Two parallel shafts in a lift must turn together. On each side of the machine a bar joins their crank arms.

1. The arms carry 12 mm pins, 210 mm apart. Each pin has about 10.4 mm between its collar and its circlip.
2. The arms swing through 118 degrees, slowly, under load, without regular greasing.
3. The driven shaft holds the other one up through these bars, so each bar is pushed with up to 2.8 kN.
4. Other pins pass 2 mm inside the bar's inner face, which must stay flat.
5. Yearly need: 3,000.

The load is a push, so buckling has to be checked as well as plain stress. I cut the bar from 10 mm S355 plate, which fills the pins' length and leaves a little end play. Both faces stay flat.

The waist is 18 mm wide. It sees 2,800/180 = 16 MPa. Across its thin side it would buckle at about π² × 210,000 × 1,500/210² = 70 kN, so there is ample margin.

The eyes are 27 mm across and run into the waist with R12 fillets. They are bored 14 mm for pressed-in, PTFE-lined bushes, which need no grease. The pressure on each is at most 2,800/(12 × 10) = 23 MPa, light for slow swinging. Boring both eyes in one setting keeps the 210 mm true, and with it the two shafts in step. The zinc is kept off the bores.

CAD program (build123d, mm):

```python
"""Coupler."""

from build123d import *

SHAFT_Y = (-79, 131)
COUPLER_L = SHAFT_Y[1] - SHAFT_Y[0]
CRANK_X = 85
CRANK_T = 25
COUPLER_X = 137
COUPLER_T = 10
COUPLER_PIN = dict(seat=16, collar=20, reach=COUPLER_X - CRANK_X - CRANK_T, journal=12, width=COUPLER_T, bush=14, groove=11.5, clip=1)
length = COUPLER_L
eye = 27
waist = 18
pin = COUPLER_PIN

with BuildPart() as bar:
    with BuildSketch() as outline:
        Rectangle(length, waist, align=(Align.MIN, Align.CENTER))
        with Locations((0, 0), (length, 0)):
            Circle(eye / 2)
        fillet([v for v in outline.vertices() if 0 < v.X < length], 12)
        with Locations((0, 0), (length, 0)):
            Circle(pin["bush"] / 2, mode=Mode.SUBTRACT)
    extrude(amount=pin["width"])

result = bar.part
```
